- Job: cylinder and frame of a three-jaw air gripper, 0.6 MPa, -10 to 60 °C. 1,200 a year.
- Heights are from the base; angles are about the centre line.
- Adapter below: 42 mm spigot up to 3 high; three screws on a 53 circle at -30, 90 and 210°, M5 from below or M4 from above; 4 mm dowel at -90°.
- Cap: 41.9 across, from 5.55 to 9.85, with an O-ring up to 9.05; rests on a DIN 472 42 × 1.75 ring.
- Piston: 40 mm bore size. Its 23 mm hub, top at 24.55, must stop after rising 5.12; its rim then reaches 26.97. A 20 mm rod leaves upward through a 20 × 25 × 3 U-cup.
- Guide head: seats at 37, with a 42 mm recess 2.2 deep; three M4 screws on the 53 circle at -90, 30 and 150°, reaching 7.8 down; 3 mm pin on the same circle at 0°.
- Two M5 air ports; two 4 mm round switches.

The cap, piston and rod must share one axis, so I turn their three diameters in one chucking from 6061-T6 bar. Hard anodising gives the seals a hard surface, and the bore is then polished.

The outside is 62 mm. That leaves 2 mm outside the M5 threads, and 1.75 mm between them and the ring's groove. The ceiling stands at 29.67 to stop the piston's hub. A 41.9 mm pilot, 2 high, centres the head.

The upper port sits at 28, so its 2 mm airway opens just above the raised piston's rim. The lower port sits at 9, level with the cap's O-ring, so its airway slants up at 15° to clear it. Ramps of 20° lead the piston seal into the bore and carry the cap's O-ring past the ring groove. The switch slots lie opposite the ports, away from the hoses.

CAD program (CadQuery, mm):

```python
"""Body. Cylinder, open at the base, with the rod passage in its top wall."""

from math import cos, radians, sin, tan
import cadquery as cq

JAW_ANGLES = (-90, 30, 150)
HOLE_ANGLES = tuple(angle + 60 for angle in JAW_ANGLES)
EDGE = 0.3  # broken edges
LEAD_IN = 0.5  # chamfers that lead one piece into another
SEAL_LEAD = 20  # degrees, where a seal slides on
DRILL_POINT = 140  # degrees, at the bottom of blind holes
REAM_STOCK, REAM_CLEAR = 0.2, 1  # a reamed hole is drilled so much smaller and deeper
PITCH = {3: 0.5, 4: 0.7, 5: 0.8}  # ISO metric coarse
PILOT_PLAY = 0.1  # on diameter, before anodising
ANODISE = 0.025
SEAT_TOLERANCE = 0.062
JAW_STROKE = 4  # each jaw, outward from closed
WEDGE = 38  # degrees from the centre line
PISTON_STROKE = JAW_STROKE / tan(radians(WEDGE))
ROD_SEAL_D = 25
ROD_SEAL_W = 3.5
GASKET_LEAD = 0.4  # a bore that takes a gasket is opened so far at its mouth
BODY_D, BODY_H, BASE_CHAMFER = 62, 37, 0.5
BORE_D = 40
ROD_D = 20
SEAT_D = 42  # H9: seats the cap and centres the gripper on an adapter's spigot 2 to 3 high
SEAT_CUT_D = SEAT_D + SEAT_TOLERANCE / 2 + ANODISE  # in the middle of H9 once anodised
MOUTH_LEAD = 30  # degrees, leads the cap gasket and the spigot into the seat
RING_Z, RING_T, RING_GROOVE_D, RING_GROOVE_W = 3.8, 1.75, 44.5, 1.85  # DIN 472 42 x 1.75, with its edge margin
PILOT_D, PILOT_H = 42, 2  # centres the guide
THROAT_L = 11.8  # so deep the bore is eased, and the piston seal passes clear of the lower airway
ROD_SEAL_Z = 32.5  # lower flank of its groove
BOLT_CIRCLE = 53
MOUNT_THREAD, MOUNT_THREAD_L = 5, 10  # M5 from below; M4 bolts from above pass its core
M4_CLEAR, MOUNT_CLEAR_L = 4.5, 24  # ISO 273, from the top face
DOWEL_D, DOWEL_L, DOWEL_ANGLE = 4, 4, -90  # H9, for an ISO 2338 pin in the adapter
PIN_D = 3
PIN_ANGLE = 0
PIN_SUNK = 5
PIN_GRIP = 0.02
PORT_SPLAY = 22  # degrees to each side of the front jaw
OPEN_PORT_Z, CLOSE_PORT_Z = 9, 28
PORTS = ((JAW_ANGLES[0] + PORT_SPLAY, OPEN_PORT_Z), (JAW_ANGLES[0] - PORT_SPLAY, CLOSE_PORT_Z))
PORT_THREAD, SPOT_D, SPOT_DEPTH = 5, 10, 1  # M5 x 0.8 air ports
PORT_THREAD_L, PORT_DRILL_L, AIRWAY_D = 5.5, 7, 2
AIRWAY_SLANT, AIRWAY_DROP = 15, 0.9  # the lower airway is drilled from below its port's middle and rises over the cap
SWITCH_D, SWITCH_CIRCLE, SWITCH_MOUTH = 4.3, 56, 3  # C-slots for 4 mm round switches, opposite the ports
SWITCH_ANGLES = tuple(angle + 180 for angle, _ in PORTS)
GUIDE_SCREW = 4
GUIDE_THREAD_L, GUIDE_DRILL_L = 9.5, 11.5
STOP_H = 13
CAP_T = 4.3
CAP_H = 6
CAP_PLAY = 0.2
CAP_Z = RING_Z + RING_T
RING_TOP_Z = RING_Z + RING_GROOVE_W
SEAT_L = CAP_Z + CAP_T + CAP_PLAY
PISTON_Z = CAP_Z + CAP_H
CEILING_Z = PISTON_Z + STOP_H + PISTON_STROKE


def polar(radius, angle, z=0):
    return (radius * cos(radians(angle)), radius * sin(radians(angle)), z)


def core(thread):
    """Tap drill of a coarse thread."""
    return round(thread - PITCH[thread], 1)


def point_length(d):
    return d / 2 / tan(radians(DRILL_POINT / 2))


def seal_ramp(rise, angle=SEAL_LEAD):
    """Length of a seal's lead-in."""
    return rise / tan(radians(angle))


def drilled(*steps, mouth=EDGE):
    """The room of a blind hole under z = 0: (diameter, depth) steps, a chamfered mouth and the drill's point."""
    outline, top = [(0, 0), (steps[0][0] / 2 + mouth, 0)], mouth
    for d, depth in steps:
        outline += [(d / 2, -top), (d / 2, -depth)]
        top = depth
    outline.append((0, -top - point_length(steps[-1][0])))
    return cq.Workplane("XZ").polyline(outline).close().revolve(360, (0, 0, 0), (0, 1, 0))


def tapped(thread, length, depth):
    return drilled((thread, length), (core(thread), depth))


def reamed(nominal, depth, over=0):
    return drilled((nominal + over, depth), (nominal - REAM_STOCK, depth + REAM_CLEAR))


def rims(part, *places):
    """The circular edges round the centre line at these (diameter, height) places."""
    return part.edges("%CIRCLE").filter(
        lambda edge: any(
            abs(edge.radius() - d / 2) < 1e-3 and (edge.Center() - cq.Vector(0, 0, z)).Length < 1e-3
            for d, z in places
        )
    )


def groove(inner_d, outer_d, z, width):
    """Room of a turned groove."""
    return (
        cq.Workplane("XZ")
        .moveTo(inner_d / 2, z)
        .rect((outer_d - inner_d) / 2, width, centered=False)
        .revolve(360, (0, 0, 0), (0, 1, 0))
    )


def port_plane(angle, z):
    return cq.Plane(origin=polar(BODY_D / 2 - SPOT_DEPTH, angle, z), normal=polar(1, angle))


def lower_airway():
    """Where the slanted drill passes the opening port's spot face, and the way that it runs."""
    angle, z = PORTS[0]
    slant = radians(AIRWAY_SLANT)
    return cq.Plane(
        origin=polar(BODY_D / 2 - SPOT_DEPTH, angle, z - AIRWAY_DROP),
        normal=polar(-cos(slant), angle, sin(slant)),
    )


top = BODY_H + PILOT_H
port = tapped(PORT_THREAD, PORT_THREAD_L, PORT_DRILL_L)
body = (
    cq.Workplane("XZ")
    .polyline([
        (SEAT_CUT_D / 2 + GASKET_LEAD, 0),
        (BODY_D / 2, 0),
        (BODY_D / 2, BODY_H),
        ((PILOT_D - PILOT_PLAY) / 2, BODY_H),
        ((PILOT_D - PILOT_PLAY) / 2, top),
        (ROD_D / 2, top),
        (ROD_D / 2, CEILING_Z),
        (BORE_D / 2, CEILING_Z),
        (BORE_D / 2, THROAT_L + seal_ramp(LEAD_IN)),
        (BORE_D / 2 + LEAD_IN, THROAT_L),
        (BORE_D / 2 + LEAD_IN, SEAT_L),
        (SEAT_CUT_D / 2, SEAT_L),
        (SEAT_CUT_D / 2, seal_ramp(GASKET_LEAD, MOUTH_LEAD)),
    ])
    .close()
    .revolve(360, (0, 0, 0), (0, 1, 0))
)
body = rims(body, (BODY_D, 0)).chamfer(BASE_CHAMFER)
body = rims(body, (BODY_D, BODY_H), (PILOT_D - PILOT_PLAY, top), (ROD_D, top)).chamfer(EDGE)
body = rims(body, (ROD_D, CEILING_Z)).chamfer(LEAD_IN)

# Grooves for the retaining ring and the rod seal
body = body.cut(groove(SEAT_D, RING_GROOVE_D, RING_Z, RING_GROOVE_W))
body = body.cut(groove(ROD_D, ROD_SEAL_D, ROD_SEAL_Z, ROD_SEAL_W))

# The cap gasket leaves the ring's groove by a ramp on the unloaded flank
ramp = (
    cq.Workplane("XZ")
    .polyline([
        (SEAT_CUT_D / 2, RING_TOP_Z),
        (SEAT_CUT_D / 2 + LEAD_IN, RING_TOP_Z),
        (SEAT_CUT_D / 2, RING_TOP_Z + seal_ramp(LEAD_IN)),
    ])
    .close()
    .revolve(360, (0, 0, 0), (0, 1, 0))
)
body = body.cut(ramp)

# Base: mounting holes and dowel hole
mount = tapped(MOUNT_THREAD, MOUNT_THREAD_L, top).rotate((0, 0, 0), (1, 0, 0), 180)
for angle in HOLE_ANGLES:
    body = body.cut(mount.translate(polar(BOLT_CIRCLE / 2, angle)))
dowel = reamed(DOWEL_D, DOWEL_L).rotate((0, 0, 0), (1, 0, 0), 180)
body = body.cut(dowel.translate(polar(BOLT_CIRCLE / 2, DOWEL_ANGLE)))

# Top face: room for the mounting bolts, threads for the guide screws and the pin's seat
for angle in HOLE_ANGLES:
    body = body.cut(drilled((M4_CLEAR, MOUNT_CLEAR_L)).translate(polar(BOLT_CIRCLE / 2, angle, BODY_H)))
for angle in JAW_ANGLES:
    body = body.cut(tapped(GUIDE_SCREW, GUIDE_THREAD_L, GUIDE_DRILL_L).translate(polar(BOLT_CIRCLE / 2, angle, BODY_H)))
body = body.cut(reamed(PIN_D, PIN_SUNK, -PIN_GRIP).translate(polar(BOLT_CIRCLE / 2, PIN_ANGLE, BODY_H)))

# Air ports in spot faces, each with a drilling into its chamber
for angle, z in PORTS:
    plane = port_plane(angle, z)
    body = body.cut(cq.Workplane(plane).circle(SPOT_D / 2).extrude(2 * SPOT_DEPTH))
    body = body.cut(cq.Workplane(obj=port.val().moved(cq.Location(plane))))
for plane in (lower_airway(), port_plane(*PORTS[1])):
    body = body.cut(cq.Workplane(plane).circle(AIRWAY_D / 2).extrude((BODY_D - BORE_D) / 2, both=True))

# Switch slots
slot = (
    cq.Workplane("XY")
    .circle(SWITCH_D / 2)
    .extrude(BODY_H)
    .union(cq.Workplane("XY").box(SWITCH_D, SWITCH_MOUTH, BODY_H, centered=(False, True, False)))
    .translate((SWITCH_CIRCLE / 2, 0, 0))
)
for angle in SWITCH_ANGLES:
    body = body.cut(slot.rotate((0, 0, 0), (0, 0, 1), angle))

result = body
```
